The lamp's front needs a bright nameplate, large enough for a maker's name and framed by a border. This is a bicycle oil lamp, and the plate sits on the hood above the lens.

The hood there is a cylinder of 10.8 mm outside radius, lying crosswise. The round part runs from 31 degrees below level to 84 degrees above it, seen from the cylinder's axis, and is at least 50 mm wide. Its sheet is 0.8 mm thick and may be pierced. Inside, about 5 mm is free before the next part.

The hood can reach 200 °C and is already enamelled when the plate goes on, so nothing may scorch that finish. Rain and road shake are constant; the plate must not rattle or fall off. Thirty thousand a year.

Heat rules out glue and soft solder, and the finished enamel rules out welding, so the badge holds itself on with two tabs. Each is 3 mm wide, passes through a slot in the hood and is folded inward by 2 mm against the inside. That takes little of the 5 mm available.

I use 0.4 mm brass, which folds by hand pressure and takes a bright nickel plate. It is blanked and then pressed in one stroke to the hood's 10.8 mm radius.

The outline is an oval, 41 mm wide and 17.5 mm high, laid off at the hood's radius. That height covers 17.5 / 10.8 rad = 93 degrees at the badge's face. The edge is cut straight back from there, so the back covers 97 degrees of the 115 available. The slots put the badge's middle 18 degrees above level; it then runs from just under 31 degrees below level to 67 above, and stays on the round part with almost nothing to spare at the bottom. A rim raised 0.4 mm frames the field for the name and stiffens the thin edge. The tabs stand at the ends of the long axis, 42.4 mm over their outer faces.

The part in FreeCAD (millimetres):

```python
"""Badge. The origin is on the axis of the hood's cylinder, y runs along that axis, and z points out through the badge's middle, 18 degrees above level on the lamp."""

from math import cos, radians, sin
import FreeCAD as App
import Part
from FreeCAD import Vector

THIN = 0.4
PLATE = 0.8
BULGE_R = 10
BADGE_W = 41
BADGE_H = 17.5
BADGE_RIM = 0.4
BADGE_TAB, BADGE_SPAN, BADGE_FOLD = 3, 42.4, 1.6
BADGE_R = BULGE_R + PLATE


def barrel(length, r):
    """A cylinder along y, centred on the origin."""
    return Part.makeCylinder(r, length, Vector(0, -length / 2, 0), Vector(0, 1, 0))


def badge_oval(inset, r):
    """The badge's full oval, wrapped round the hood's bulge at radius r."""
    full = lambda v: v * (1.25 - 0.25 * v * v)
    turns = [radians(a) for a in range(0, 360, 10)]
    points = []
    for a in turns:
        wrap = (BADGE_H / 2 - inset) * full(cos(a)) / BADGE_R
        points.append(Vector(r * sin(wrap), (BADGE_W / 2 - inset) * sin(a), r * cos(wrap)))
    curve = Part.BSplineCurve()
    curve.interpolate(Points=points, PeriodicFlag=True, Parameters=[float(n) for n in range(len(points) + 1)])
    return curve.toShape()


def badge_skin(t):
    """All that lies under the badge's back (t = 0) or its face: the hood's bulge and the raised rim."""
    rim = [(0.3 - t / 4, -0.2), (1.4 - t / 4, BADGE_RIM), (1.8 + t / 4, BADGE_RIM), (2.9 + t / 4, -0.2)]
    ovals = [badge_oval(inset, BADGE_R + t + rise) for inset, rise in rim]
    faces = [Part.makeRuledSurface(a, b) for a, b in zip(ovals, ovals[1:] + ovals[:1])]
    shell = Part.Shell(faces)
    shell.sewShape()
    ring = Part.Solid(shell)
    bulge = barrel(BADGE_SPAN - 2 * THIN + 2 * t, BADGE_R + t)
    ends = [e for e in bulge.Edges if isinstance(e.Curve, Part.Circle)]
    return bulge.makeFillet(THIN + t, ends).fuse(ring)


folded = True

oval = badge_oval(0, BADGE_R + THIN)
points = [Vector(p.x, p.y, 0) for p in oval.discretize(49)[:48]]
# the outline starts at a tab, so that its seam is lost in there
points = points[12:] + points[:12]
curve = Part.BSplineCurve()
curve.interpolate(Points=points, PeriodicFlag=True)
outline = Part.Face(Part.Wire(curve.toShape())).extrude(Vector(0, 0, 2 * BADGE_R))
outline = outline.fuse(
    Part.makeBox(BADGE_TAB, BADGE_SPAN + 1, 2 * BADGE_R, Vector(-BADGE_TAB / 2, -(BADGE_SPAN + 1) / 2, 0))
)
part = badge_skin(THIN).cut(badge_skin(0)).common(outline)

# two tabs go through the hood and are folded over inside
if folded:
    tab_y = (BADGE_SPAN - BADGE_FOLD - THIN) / 2
    tabs = [
        Part.makeBox(
            BADGE_TAB, BADGE_FOLD + THIN, BADGE_R, Vector(-BADGE_TAB / 2, y - (BADGE_FOLD + THIN) / 2, 0)
        ).common(barrel(2 * BADGE_SPAN, BULGE_R))
        for y in (-tab_y, tab_y)
    ]
    part = part.multiFuse(tabs).removeSplitter()

result = part.cut(barrel(2 * BADGE_SPAN, BULGE_R - THIN - (0 if folded else BADGE_FOLD)))
Part.show(result)
```
